Design the lower nose cover of a crop-spraying quadcopter. It keeps mud and spray off the nose equipment and carries the terrain radar. x is forward, y sideways from the centre plane, z up from the ground.

- Canopy above: meet its edge at z 262, with corners at (470, ±72) and (372, ±160).
- Deck: 3 mm plate, underside at z 219, running aft through your rear end. Its nose has corners at (440, ±58), (362, ±134) and (306, ±134). M3 threads at (330, ±112) and (402, ±70).
- Radar (55 g) below: level face at z 188, screws at (392, ±28), plug at (392, 0).
- Obstacle camera on the deck: front at x 440, two 20 mm lenses at y ±22, z 236, which stand out to x 446 and need a clear view.

The cover goes on from below with its radar fitted, and comes off for service. Sun, pesticide, hosing; landings at 3 g. 4,000 a year.

Sun and rain outdoors point to ASA, and 4,000 a year pays for an injection mould. The shape is a tub about 2 mm thick whose walls all lean outward from floor to rim, so it leaves the tool without slides.

Both openings run up to the rim. The rear one lets the tub rise past the deck, with 5 mm beside the plate's corners. The front one is 72 mm wide, and the lenses span 64. Because they are open at the top, the core can fill them and shut against the cavity's leaning walls. The front wall leans out to x 470, so the cut there reaches x 473. One that ended at x 465 would leave a strip 9 mm high across the top, and its lower edge would thin to nothing.

The floor lies 31 mm under the deck. Four 12 mm bosses bridge that gap, and 8.4 mm wells inside them take the screw heads up to 3 mm below the plate. An M3x6 then reaches, where a screw from the floor would have to be over 30 mm long.

The radar screws into two 2.5 mm pilot holes, and its plug passes a 16 mm hole. Inside corners have a 1 mm radius.

Hosing gets in through both openings. Without drains, up to 28 mm of water, about 0.8 litre, could stand over the radar's plug before it spilt at the rear. Two 5 mm holes in the floor, at (350, ±60), empty that in about a minute and a half, and a rim 3 mm high round the plug's hole keeps the last of it away. Hard hosing can still top the rim, and the radar shuts the hole from below, so a groove 1 mm deep under the floor leads that water out behind the radar.

CAD program (FreeCAD, mm):

```python
"""Chin."""

import math
import FreeCAD as App
import Part
from FreeCAD import Vector

WALL = 2  # moulded covers
DRAFT = 1
COVE = WALL / 2  # radius of a moulding's inside corners
CLEAR = {2: 2.4, 2.5: 2.9, 3: 3.4, 4: 4.5, 5: 5.5, 6: 6.2}  # clearance hole for each screw
PILOT = 2.5
ARM_Z = 248
PLATE, GAP = 3, 52
FLOOR = ARM_Z - GAP / 2
UNDER = FLOOR - PLATE
BELT_Z, BELT = 262, [(470, 72), (372, 160), (95, 160)]
CHIN_Z, CHIN_BACK, CHIN = 188, 307, [(430, 66), (365, 136), (316, 136)]
CHIN_SCREWS = [(x, side * y) for x, y in ((330, 112), (402, 70)) for side in (1, -1)]
OBSTACLE = (28, 76, 28)
RADAR_X = 392
RADAR_D = 44
EAR = 6  # a module's screws stand this far outside its case


def tan(angle):
    return math.tan(math.radians(angle))


def both_sides(half):
    return [*half, *((x, -y) for x, y in reversed(half))]


def outline(points, z, inset=0):
    """A closed polygon at height z, its points counterclockwise, with each side moved in by inset."""
    corners = [Vector(x, y, z) for x, y in points]
    normals = []
    for a, b in zip(corners, corners[1:] + corners[:1]):
        side = b - a
        normals.append(Vector(-side.y / side.Length, side.x / side.Length, 0))
    moved = []
    for i, corner in enumerate(corners):
        n1, n2 = normals[i - 1], normals[i]
        moved.append(corner + (n1 + n2) * (inset / (1 + n1.dot(n2))))
    return Part.makePolygon(moved + moved[:1])


def oblong(size, at=(0, 0)):
    """The corners of a rectangle."""
    w, h = size[0] / 2, size[1] / 2
    return [(at[0] + x, at[1] + y) for x, y in both_sides([(w, h), (-w, h)])]


def block(size, z0, z1, at=(0, 0), draft=0):
    """A rectangular block; with draft it narrows on the way from z0 to z1."""
    points = oblong(size, at)
    lean = (z1 - z0) * tan(draft)
    return Part.makeLoft([outline(points, z0), outline(points, z1, lean)], True, True)


def bosses(spots, d, z0, z1, draft=DRAFT):
    """Round bosses, d across at z0."""
    if not draft:
        return [Part.makeCylinder(d / 2, z1 - z0, Vector(x, y, z0)) for x, y in spots]
    top = d / 2 - (z1 - z0) * tan(draft)
    return [Part.makeCone(d / 2, top, z1 - z0, Vector(x, y, z0)) for x, y in spots]


def holes(spots, d, z0, z1, draft=0):
    return bosses(spots, d, z0, z1, draft)


windows = True

belt = both_sides([*BELT[:2], (CHIN_BACK, BELT[1][1])])
chin = Part.makeLoft([outline(both_sides(CHIN), CHIN_Z), outline(belt, BELT_Z)], True, True)
room = Part.makeLoft([outline(both_sides(CHIN), CHIN_Z + WALL, inset=1.5), outline(belt, BELT_Z, inset=2.2)], True, True)
room = room.makeFillet(COVE, [e for e in room.Edges if e.CenterOfMass.z < BELT_Z - 1])
chin = chin.cut(room)
if windows:
    deck = [(-139, UNDER - 0.5), (139, UNDER - 0.5), (153, BELT_Z + 1), (-153, BELT_Z + 1)]
    deck = Part.makePolygon([Vector(300, y, z) for y, z in deck + deck[:1]])
    chin = chin.cut(Part.Face(deck).extrude(Vector(20, 0, 0)))  # the deck passes here
    chin = chin.cut(block((48, OBSTACLE[1] - 4), FLOOR, BELT_Z + 5, at=(448, 0), draft=-2))  # obstacle unit's window, open through the rim
chin = chin.fuse(bosses(CHIN_SCREWS, 12, CHIN_Z + 1, UNDER)).removeSplitter()
chin = chin.cut(holes(CHIN_SCREWS, 8.4, CHIN_Z, UNDER - 3, draft=DRAFT))
chin = chin.cut(holes(CHIN_SCREWS, CLEAR[3], UNDER - 4, UNDER))
radar = both_sides([(RADAR_X, RADAR_D / 2 + EAR)])
chin = chin.fuse(bosses(radar, 6.5, CHIN_Z + 1, CHIN_Z + 8)).removeSplitter()
chin = chin.cut(holes(radar, PILOT, CHIN_Z, CHIN_Z + 8))
chin = chin.fuse(bosses([(RADAR_X, 0)], 19, CHIN_Z + 1, CHIN_Z + WALL + 3)).removeSplitter()  # a rim keeps water off the radar's plug
chin = chin.cut(holes([(RADAR_X, 0)], 16, CHIN_Z, CHIN_Z + WALL + 3, draft=-DRAFT))
chin = chin.cut(block((24, 5), CHIN_Z, CHIN_Z + 1, at=(RADAR_X - 16, 0), draft=DRAFT))  # drains the plug's hole past the radar
chin = chin.cut(holes(both_sides([(350, 60)]), 5, CHIN_Z, CHIN_Z + WALL))  # drains

result = chin.removeSplitter()
Part.show(result)
```
